This cross member ties together the two side walls of a tracked mower's frame, at the rear. Heights are above ground; depths are forward of the front face of the sheet-steel box behind it.

- The walls' inner faces are 573.9 mm apart.
- The box's front wall, 1.5 mm sheet, stands upright behind the member over its whole length.
- At each end a rib 8 mm thick comes 80 mm in from the wall. Its rear face lies at depth 18 mm, from height 246 to 296, and hands its load to the member.
- Each rib brings 57 N m in a bump, which bends the member in the vertical plane. Uneven ground also twists it.
- Room: heights 240 to 316, depth up to 24 mm; an alternator moves in front.
- Outdoors, wet. 600 a year.

The member must carry bending between the walls and resist twist, in a space only 24 mm deep. A channel that opens toward the box does both, because the box's front wall closes it to a tube once they are welded together.

It is laser-cut from 3.04 mm S235 and folded twice, with 4 mm inside radii. The web is 50 mm high, to match the ribs' ends, and the 18 mm depth brings it flush against them. The length is the full 573.9 mm between the walls, so both ends can be welded all round.

The channel alone has a section modulus of about 2,930 mm3, so 57 N m gives 19 MPa. Strength is ample; the height serves stiffness and the joint to the ribs. There are no holes. Powder coat follows welding.

The model, in FreeCAD:

```python
"""Rear member. A channel that the box's front wall closes to a tube. Origin at the middle of its lower edge."""

import FreeCAD as App
import Part
from FreeCAD import Vector

THICK = 3.04
THICK_R = 4
WALL_X = 290
WALL_IN = WALL_X - THICK
REAR_DEPTH = 18
REAR_HEIGHT = 50


def rounded_block(depth, bottom, top, r):
    """A block from y = -depth to y = 0 over the member's length, with its two long rear edges rounded."""
    block = Part.makeBox(2 * WALL_IN, depth, top - bottom, Vector(-WALL_IN, -depth, bottom))
    edges = [
        e for e in block.Edges
        if abs(e.CenterOfMass.x) < 1e-6 and abs(e.CenterOfMass.y + depth) < 1e-6
    ]
    return block.makeFillet(r, edges)


outside = rounded_block(REAR_DEPTH, 0, REAR_HEIGHT, THICK_R + THICK)
inside = rounded_block(REAR_DEPTH - THICK, THICK, REAR_HEIGHT - THICK, THICK_R)
member = outside.cut(inside)

result = member
Part.show(result)
```
